A dividing head's spindle runs without end play only if its two bearings are drawn together. Design the nut at the spindle's tail that sets this, and that the user readjusts as the bearings wear.

- It presses forward on a needle thrust bearing with a 25 mm bore and a 42 mm outside diameter.
- An M25 × 1.5 thread on the spindle extends 14 mm behind the bearing.
- Bearing and nut lie in a 43 mm round pocket in the fixed body, open to the rear. The nut turns with the spindle and must not rub.
- Chips and splashed coolant can reach the open end. The part should help to keep them from the needles.
- Adjustment and locking are from the rear, with ordinary hand tools. Locking must not damage the thread.
- The setting must survive 500 N along the spindle and the vibration of milling.
- We build 2,000 heads a year, with one nut in each.

Taking out play needs small steps. With a 1.5 mm pitch, 10° of turn moves the nut 0.04 mm. It must then stay there without a lock that digs into the spindle's thread.

So the nut is slit. A 2.5 mm cut from one side runs into the bore and leaves a 5.5 mm lip at the rear. An M4 set screw through the lip presses on the slit's far wall and forces it open, which jams the two parts of the thread in opposite directions. Slackening the screw frees the nut again. Opening the slit also pushes the nut's front part toward the bearing, through whatever play the thread has, so locking tightens the setting. Feel the spindle again with the screw tight; if it drags, slacken the screw, ease the nut back a few degrees and lock it again. An 8 mm screw just fills lip and slit.

I turn it from C45, since the lip has to flex and spring back, then saw or mill the slit. Two 4 mm holes in the rear face take a pin spanner.

The rim is 42.5 mm across, so it runs in the 43 mm pocket with a gap of 0.25 mm and shields the bearing without rubbing. It will not stop a direct jet. At 13 mm long, the nut uses nearly all of the thread.

The part in CadQuery (millimetres):

```python
"""Preload nut."""

import cadquery as cq

TAIL_CREST_D = 24.96  # over the crests of the spindle's M25 x 1.5 thread, 6g; the nut's thread is drawn as a plain bore of this size
PRELOAD_D, PRELOAD_L, PRELOAD_LIP, PRELOAD_SLIT, PRELOAD_SLIT_AT, PRELOAD_R = 42.5, 13, 5.5, 2.5, 5, 16.5  # its rim shields the thrust bearing
PRELOAD_TAP = [(PRELOAD_R, 0)], 4, PRELOAD_LIP
PRELOAD_HOLES = [(0, PRELOAD_R), (0, -PRELOAD_R)], 4, 4


def drilled(part, places, d, depth):
    return part.faces(">Z").workplane(origin=(0, 0, 0)).pushPoints(places).hole(d, depth)


nut = (
    cq.Workplane("XY")
    .circle(PRELOAD_D / 2)
    .circle(TAIL_CREST_D / 2)
    .extrude(PRELOAD_L)
    .faces(">Z")
    .edges(cq.selectors.RadiusNthSelector(-1))
    .chamfer(0.5)
)

slit = cq.Workplane("XY", origin=(PRELOAD_SLIT_AT, 0, PRELOAD_L - PRELOAD_LIP - PRELOAD_SLIT)).box(
    PRELOAD_D, PRELOAD_D, PRELOAD_SLIT, centered=(False, True, False)
)
nut = nut.cut(slit)  # the set screw jacks this slit open
nut = drilled(nut, *PRELOAD_TAP)
nut = drilled(nut, *PRELOAD_HOLES)

result = nut
```
